The robot's lower arm is an open trough full of cables, and this part closes it. Seen from outside, with the origin on the shoulder axis and v toward the elbow, the trough's rim follows a 74.5 radius round (0, 0) and a 60.5 radius round (0, 290). Between them it narrows to 96 wide from v = 112 to 215, through hollows of 120 radius.

The arm has M4 threads, 10 deep, at (±40, 112), (±40, 165), (±40, 215), (0, −76) and (67.7, 314.6). The last two lie just outside the rim.

Cables roll past inside and stand up to 3.5 above the rim; nothing may rub them. This face sets the whole arm's width, so keep it flat. It sees knocks and leaning hands only. One per robot, 1,000 robots a year.

Cables 3.5 above the rim set the depth. The inside is hollowed by 5, which leaves them 1.5, and a 4 mm roof makes the part 9 high in all. Hollowed by 4, it would leave them only 0.5, and that gap is too small: the roof's inside stays as cast, and a sand-cast face can easily be 0.7 out, before any warp over this length, so the cables might rub. Of the 1.5, such a face leaves 0.8 for the warp.

It is about 434 long. A skin that long and thin may freeze in a metal mould before it fills, so I sand-cast it in A356 on a core and then face the rim.

The outline repeats the trough's, so the two walls meet flush. A 7 mm rounding on the outer edge leaves nothing to catch a sleeve. Six lugs inside run out to the side walls and carry the screws along the waist. Two small ears reach the threads beyond the rim, at the shoulder end and beside the elbow.

Counterbores go down to 3.5 above the rim. An M4 head, 4 high, then ends 1.5 below the roof's outside, also on the ears, which are only 5 high. An M4 x 12 screw enters its thread by 8.5.

CAD program (build123d, mm):

```python
"""Arm cover."""

import math
from functools import cache
from typing import NamedTuple
from build123d import *

ARM_L = 290
STOCK = 2  # on cast faces that are machined
DRAFT = 1.5
LEAD = 0.5  # lead-in chamfer of seats and spigots
PITCH = {3: 0.5, 4: 0.7, 5: 0.8, 6: 1, 8: 1.25, 10: 1, 12: 1.75, 20: 1.5}  # M10 and M20 are fine
CLEAR = {3: 3.4, 4: 4.5, 5: 5.5, 6: 6.6, 8: 9}
SUNK_HEAD = 6.72  # ISO 10642 M3
POINT = 140  # drill point
UP = (0, 0, 1)
DOWN = (0, 0, -1)
CUT = Mode.SUBTRACT


def level(z):
    return Plane.XY.offset(z)


def side(y):
    return Plane.XZ.offset(-y)


def polar(r, angle):
    return r * math.cos(math.radians(angle)), r * math.sin(math.radians(angle))


def lean(height, angle=DRAFT):
    return height * math.tan(math.radians(angle))


def corners(u0, u1, v0, v1, r):
    """The four circles of a rounded rectangle."""
    return [(u1 - r, v0 + r, r), (u1 - r, v1 - r, r), (u0 + r, v1 - r, r), (u0 + r, v0 + r, r)]


def wrap(plane, circles, grow=0):
    """The outline that runs anticlockwise round circles (u, v, r) on their tangents; a negative r is a hollow."""
    circles = [(Vector(u, v), r + grow) for u, v, r in circles]
    with BuildSketch(plane) as sketch:
        if len(circles) == 1:
            with Locations(circles[0][0]):
                Circle(circles[0][1])
        else:
            runs = []
            for (a, ra), (b, rb) in zip(circles, circles[1:] + circles[:1]):
                out = (b - a).normalized().rotate(Axis.Z, -math.degrees(math.acos((ra - rb) / (b - a).length)))
                runs.append((a + out * ra, b + out * rb))
            with BuildLine():
                for (start, end), (onward, _) in zip(runs, runs[1:] + runs[:1]):
                    Line(start, end)
                    if (onward - end).length > 1e-6:
                        TangentArc(end, onward, tangent=end - start)
            make_face()
    return sketch.sketch


def outline(plane, points):
    """A polygon; a corner (u, v, r) is rounded."""
    with BuildSketch(plane) as sketch:
        with BuildLine():
            Polyline(*[p[:2] for p in points], close=True)
        make_face()
        for u, v, r in (p for p in points if len(p) == 3):
            fillet(sketch.vertices().sort_by_distance((u, v, 0))[0], r)
    return sketch.sketch


def prism(plane, circles, height, way, draft=0, mode=Mode.ADD):
    """Extrudes a wrapped outline along a way, with draft."""
    if draft:
        end = Plane(Pos(Vector(way) * height) * Location(plane))
        loft([wrap(plane, circles), wrap(end, circles, -lean(height, draft))], ruled=True, mode=mode)
    else:
        extrude(wrap(plane, circles), height, dir=way, mode=mode)


class Holes(NamedTuple):
    """Like holes. kind: drill (clearance), sink (countersunk), tap, ream, seat (flat floor) or bore (a fit, with its lead-in)."""

    name: str
    kind: str
    at: list
    way: tuple
    d: float
    depth: float
    through: bool = False
    island: float = 0  # what a seat leaves standing in its middle
    point: float = POINT

    @property
    def core(self):
        """Diameter and full depth of the drill that goes before a tap or reamer."""
        if self.kind == "tap":
            return round((self.d - PITCH[self.d]) * 20 + 0.01) / 20, self.depth + min(3 * PITCH[self.d], 3)
        return self.d - 0.2, self.depth + 1

    @property
    def floors(self):
        return [tuple(Vector(p) + Vector(self.way) * self.depth) for p in self.at]

    @property
    def section(self):
        r = self.d / 2
        if self.island:
            return [(self.island / 2, 0), (r, 0), (r, self.depth), (self.island / 2, self.depth)]
        lead = {"bore": LEAD, "sink": SUNK_HEAD / 2 - r}.get(self.kind)
        mouth = [(r + lead, 0), (r, lead)] if lead else [(r, 0)]
        end = [(0, self.depth)]
        if self.kind in ("tap", "ream") and not self.through:
            d, depth = self.core
            end = [(d / 2, self.depth), (d / 2, depth), (0, depth + d / 2 / math.tan(math.radians(POINT / 2)))]
        if self.kind == "drill" and not self.through:
            end = [(0, self.depth + r / math.tan(math.radians(self.point / 2)))]
        return [(0, 0), *mouth, (r, self.depth), *end]


def trim(way, at):
    """Faces the piece off: all goes that lies beyond that coordinate, looking along the way."""
    split(bisect_by=Plane([abs(w) * at for w in way], z_dir=way), keep=Keep.BOTTOM)


def on(plane, points):
    return [tuple(plane.from_local_coords(p[:2])) for p in points]


def machine(*groups):
    """Cuts the holes from the piece that is being built."""
    tools = []
    for holes in groups:
        tool = Solid.revolve(outline(Plane.XZ, holes.section).face(), 360, Axis.Z)
        tools += [Plane(p, z_dir=holes.way) * tool for p in holes.at]
    if tools:
        add(tools, mode=CUT)


ARM_RIM = 140
ARM_OUT = 149  # leaves the cables 1.5 under the roof, whose inside stays as cast
ARM_ROOT_R, ARM_TIP_R, ARM_WAIST = 74.5, 60.5, 48
TAIL_L, TAIL_W = 83, 40
ARM_OUTLINE = [(0, 0, ARM_ROOT_R), (ARM_WAIST + 120, 112, -120), (ARM_WAIST + 120, 215, -120), (0, ARM_L, ARM_TIP_R), (-ARM_WAIST - 120, 215, -120), (-ARM_WAIST - 120, 112, -120)]
ARM_SCREWS = [(x, z, 0 if x > 0 else 180) for x in (-40, 40) for z in (112, 165, 215)]
TAIL_SCREW = (0, -76)
ELBOW_RANGE = (-70, 210)
LUG_CIRCLE = 72


def clock(r, angle, x=0, z=0):
    """A point on a circle of radius r round (x, z), at an angle from +Y toward +X."""
    dz, dx = polar(r, angle)
    return x + dx, z + dz


HORN_ANGLE = -sum(ELBOW_RANGE) / 2
HORN_SCREW = clock(LUG_CIRCLE, HORN_ANGLE, 0, ARM_L)


class Cover(NamedTuple):
    skin: Part
    room: Part


def dish(rim, top, depth, wall, edge, lugs=(), lug_r=9, step=None, seat=None):
    """A cast cover with its rim's stock under z = 0: rim and top are wrapped outlines, and lugs stand inside for its screws.
    A lug (u, v, angle) runs out to the wall. With a seat, it has a pocket down to that height and is cored from below."""
    shells = []
    for inset in (0, wall):
        with BuildPart() as shell:
            loft([wrap(level(-STOCK), rim, -inset), wrap(level(depth - inset), top, -inset - lean(depth - inset, 2))], ruled=True)
            if step:
                x, low = step
                ramp = [(x - inset / 3 - 16, depth + 4 - inset), (x - inset / 3 - 4, depth + 4 - inset), (x - inset / 3 + 8, low - inset, 10), (400, low - inset), (400, 60), (x - 16, 60)]
                extrude(outline(side(0), ramp), 100, both=True, mode=CUT)
            sides = [f for f in shell.faces() if abs(f.normal_at().Z) < 0.7]
            roofs = [e for f in shell.faces() if f.normal_at().Z > 0.7 for e in f.edges()]
            fillet([e for e in roofs if any(e.is_same(s) for f in sides for s in f.edges())], max(edge - inset, 2))
            for u, v, opening in lugs:
                du, dv = polar(12, opening)
                if inset:
                    prism(level(-STOCK - 1), [(u, v, lug_r), (u + du, v + dv, lug_r)], depth + STOCK + 1, UP, -2, CUT)
                elif seat:
                    prism(level(seat + SPOT), [(u, v, POCKET_R), (u + du, v + dv, POCKET_R)], depth - seat, UP, -2, CUT)
            for u, v, _ in lugs if inset and seat else ():
                prism(level(-STOCK), [(u, v, POCKET_R - 0.3)], STOCK + seat - wall + SPOT, UP, 2)
        shells.append(shell.part)
    return Cover(*shells)


CAP_WALL = 4
POCKET_R = 4.5
SPOT = 0.5


@cache
def arm_cover_casting():
    shell = dish(ARM_OUTLINE, ARM_OUTLINE, ARM_OUT - ARM_RIM, CAP_WALL, 7, ARM_SCREWS, 5.5)
    with BuildPart() as skin:
        add(shell.skin)
        prism(level(-STOCK), corners(-TAIL_W / 2, TAIL_W / 2, -TAIL_L, 6 - ARM_ROOT_R, 5), STOCK + 5, UP, 3)
        prism(level(-STOCK), [(*clock(r, -HORN_ANGLE, 0, ARM_L), 9) for r in (ARM_TIP_R - 4, LUG_CIRCLE)], STOCK + 5, UP, 3)
    return Cover(skin.part, shell.room)


def cover_holes(points, size, height):
    return Holes("screw holes", "drill", on(level(0), points), UP, CLEAR[size], height, True)


def finished(casting, *holes):
    """A cover with its rim faced and its holes."""
    with BuildPart() as cover:
        add(casting.skin)
        add(casting.room, mode=CUT)
        trim(DOWN, 0)
        machine(*holes)
    return cover.part


def sunk(points, size, top, seat):
    """A counterbore from a cover's top down to a seat, and the screw's hole under it."""
    return [Holes("counterbores", "seat", on(level(top), points), DOWN, 8 if size == 4 else 6, top - seat), cover_holes(points, size, seat)]


ARM_COVER_HOLES = sunk([*ARM_SCREWS, TAIL_SCREW, (-HORN_SCREW[0], HORN_SCREW[1])], 4, ARM_OUT - ARM_RIM, 3.5)


@cache
def make_arm_cover():
    return finished(arm_cover_casting(), *ARM_COVER_HOLES)


def mouth(d, z, way):
    return [(d / 2 + LEAD, z), (d / 2, z + way * LEAD)][::way]


result = make_arm_cover()
```
